Cover the bridge of a dispensing robot from the front; 200 a year, indoors, touched by hands only.

Datum: the beam's front face, on its centre line. The beam is 465 long and 12.7 thick, 48 up and 50.3 down, with M4 threads in its underside at ±37 and ±125. The carriage body fills 28.5 ahead. Its legs, 25.5 to 31.5 above and below the line, sweep ±197; from 38.5 ahead they widen to ±210. A strip 416 x 48 closes the middle, on M4 screws at (±201, ±16.5). Behind, a motor reaches 65.5 back. Uprights, 25.4 wide, rise from below at ±219.8, starting 12.7 back. A rear cover has M3 threads at ±175 on top and ±120 below, 51.2 back. A moving cover passes 54.5 above the line.

A key must reach the belt clamp from below at mid-length, 21.3 ahead, and the tension screw from the right end, 19 down and 4 back. A hatch, 88 x 40, closes the way to the clamp from below; it reaches from 25.8 ahead to 14.2 back and hangs on the screws at ±37.

The carriage leaves the front face a band between 28.5 and 38.5 mm ahead of the beam. I put it at 35.8 mm, which clears the widened legs by 2.7 mm.

The hood is 1.21 mm steel, laser-cut, folded, welded at the ends and powder-coated. It is 469 mm long, 103 high and 108 deep, with 8 mm bevels along the front. Coated, it slips over the beam with 1.4 mm of play, stays 3 mm under the moving cover and reaches past the motor.

The 401 x 66 mm window gives the legs 1.5 mm at their outer sides and 3.5 mm at the ends of travel. A tongue at each end of it holds clinch nuts for the strip. It reaches 7 mm past the nuts' centres, because makers ask for 6.9 mm to an edge with M4; at 6 mm it would be 0.9 mm short, its edge could bulge and the nuts would hold less.

The rear part of the lower wall is cut away beyond ±205.5 mm, so that the uprights can enter. An opening of 56 x 21 mm in that wall admits a key to the belt clamp, and a 5 mm hole in the right end serves the tension screw.

CAD program (CadQuery, mm):

```python
"""Bridge hood. Drawn face down: y is up the bridge, z to its rear, x to the left as seen from the front.
The origin is the middle of the hood's front face, 35.8 ahead of the beam's."""

import math
import cadquery as cq

SHEET = 1.21  # the hood
BEND_R = 1.6  # inner radius in the painted steel
SEAM = 0.2  # a folded corner closes to this gap, and is TIG welded and ground before the coat; the bead is not drawn
RELIEF = 0.4  # a bend stops this far short of a corner
PLATE_13 = 12.7
CLEARANCE = {3: 3.4, 4: 4.5, 5: 5.5, 6: 6.6, 8: 9}  # ISO 273, medium
CLINCH_HOLE = {3: 4.2, 4: 5.4}  # for self-clinching nuts
UPRIGHT_D = 35
UPRIGHT_Y = 184
BRIDGE_L, BRIDGE_H, BRIDGE_D = 469, 103, 108  # hood; coated, it goes over the beam with 1.4 of play
BRIDGE_FRONT = 118  # its front face
BEVEL = 8  # along the front
BRIDGE_WINDOW, WINDOW_W = 401, 66
TONGUE = 7  # a cover's seat reaches this far past its screws; M4 clinch nuts need 6.9 to an edge
BRIDGE_NOTCH = (205.5, 47)  # half width between the uprights, depth where it starts
BRIDGE_TOP_SCREW, BRIDGE_LOW_SCREW, BRIDGE_SCREW_Y = 175, 120, 205  # into the back cover
BEAM_SCREWS = [-125, -37, 37, 125]  # the hood's underside to the beam; the inner two also hold the hatch
HATCH_OPENING = (28, 13, 34)
KEY_HOLE = 5  # in the right end, in line with the tension screw
BEAM_Y = UPRIGHT_Y - UPRIGHT_D / 2 - PLATE_13  # its front face
CORNER_R = 3  # of the opening in the lower wall
JACK_W = 4
COVER_SCREW_V = 16.5
BELT_V = 19
COVER_WIDTH, COVER_SCREW_U = 48, 201  # screws from the middle
COVER_W = BEAM_Y - BRIDGE_FRONT  # the cover's underside
BEAM_MIDDLE = BEAM_Y + PLATE_13 / 2 - BRIDGE_FRONT


def setback(angle, t=SHEET, r=BEND_R):
    """From a folded corner's outer edge back to where its bend begins."""
    return (r + t) * math.tan(math.radians(angle / 2))


def edge(turn, distance):
    """An edge of a sheet's base face: x along it, y outward."""
    return cq.Location((0, 0, 0), (0, 0, 1), turn) * cq.Location((0, distance, 0))


def flange(start, angle, rows, t=SHEET, r=BEND_R):
    """Folds a flange up from an edge. Each row is (half width, reach); the first spans the bend.
    Gives the flange and its far edge."""
    pivot = cq.Location((0, 0, r + t))
    section = cq.Plane(start * cq.Location((0, 0, 0), (1, 0, 0), 90))
    bend = (
        cq.Workplane(section)
        .moveTo(0, t / 2)
        .rect(2 * rows[0][0], t)
        .revolve(angle, (0, r + t, 0), (1, r + t, 0))
    )
    face = start * pivot * cq.Location((0, 0, 0), (1, 0, 0), angle) * cq.Location((0, 0, -(r + t)))
    corners = [(w, v) for w, v in rows] + [(-w, v) for w, v in reversed(rows)]
    leaf = cq.Workplane(cq.Plane(face)).polyline(corners).close().extrude(t)
    return bend.union(leaf), face * cq.Location((0, rows[-1][1], 0))


square, half = setback(90), setback(45)
x, y, inside = BRIDGE_L / 2 - square, BRIDGE_H / 2 - BEVEL - half, BRIDGE_L / 2 - SHEET - SEAM
slope, depth, notch = BEVEL * math.sqrt(2) - 2 * half, BRIDGE_D - BEVEL - half, BRIDGE_NOTCH[1] - BEVEL - half

hood = cq.Workplane("XY").box(2 * x, 2 * y, SHEET, centered=(True, True, False))
for turn, rows in (
    (0, [(inside, depth)]),
    (180, [(inside, notch), (BRIDGE_NOTCH[0], notch), (BRIDGE_NOTCH[0], depth)]),
):
    bevel, bevel_edge = flange(edge(turn, y), 45, [(x - RELIEF, 0), (inside, 0), (inside, slope)])
    wall, _ = flange(bevel_edge, 45, [(inside, 0), *rows])
    end, _ = flange(
        edge(turn + 90, x),
        90,
        [
            (y - RELIEF, 0),
            (BRIDGE_H / 2 - BEVEL + square, 0),
            (BRIDGE_H / 2, BEVEL - square),
            (BRIDGE_H / 2, BRIDGE_D - square),
        ],
    )
    hood = hood.union(bevel).union(wall).union(end)

# The opening, with a tongue at each end that carries the cover
tongues = (
    cq.Workplane("XY")
    .pushPoints([(-BRIDGE_WINDOW / 2, 0), (BRIDGE_WINDOW / 2, 0)])
    .rect(BRIDGE_WINDOW - 2 * (COVER_SCREW_U - TONGUE), COVER_WIDTH)
    .extrude(SHEET)
)
window = (
    cq.Workplane("XY")
    .rect(BRIDGE_WINDOW, WINDOW_W)
    .extrude(SHEET)
    .cut(tongues)
    .edges("|Z")
    .fillet(1)
)
cover_holes = (
    cq.Workplane("XY")
    .rarray(2 * COVER_SCREW_U, 2 * COVER_SCREW_V, 2, 2)
    .circle(CLINCH_HOLE[4] / 2)
    .extrude(SHEET)
)
hood = hood.cut(window).cut(cover_holes)

top = cq.Workplane("XZ", origin=(0, BRIDGE_H / 2, 0))
underside = cq.Workplane("XZ", origin=(0, -BRIDGE_H / 2, 0))
right_end = cq.Workplane("YZ", origin=(-BRIDGE_L / 2, 0, 0))
screw_z = BRIDGE_SCREW_Y - BRIDGE_FRONT
hood = (
    hood
    .cut(
        top.pushPoints([(-BRIDGE_TOP_SCREW, screw_z), (BRIDGE_TOP_SCREW, screw_z)])
        .circle(CLEARANCE[3] / 2)
        .extrude(SHEET)
    )
    .cut(
        underside.pushPoints([(-BRIDGE_LOW_SCREW, screw_z), (BRIDGE_LOW_SCREW, screw_z)])
        .circle(CLEARANCE[3] / 2)
        .extrude(-SHEET)
    )
    .cut(
        underside.pushPoints([(u, BEAM_MIDDLE) for u in BEAM_SCREWS])
        .circle(CLEARANCE[4] / 2)
        .extrude(-SHEET)
    )
    .cut(
        right_end.pushPoints([(-BELT_V, COVER_W + JACK_W)])
        .circle(KEY_HOLE / 2)
        .extrude(SHEET)
    )
)

hatch_half, hatch_from, hatch_to = HATCH_OPENING
hatch = (
    underside.moveTo(0, (hatch_from + hatch_to) / 2)
    .rect(2 * hatch_half, hatch_to - hatch_from)
    .extrude(-SHEET)
    .edges("|Y")
    .fillet(CORNER_R)
)

result = hood.cut(hatch)
```
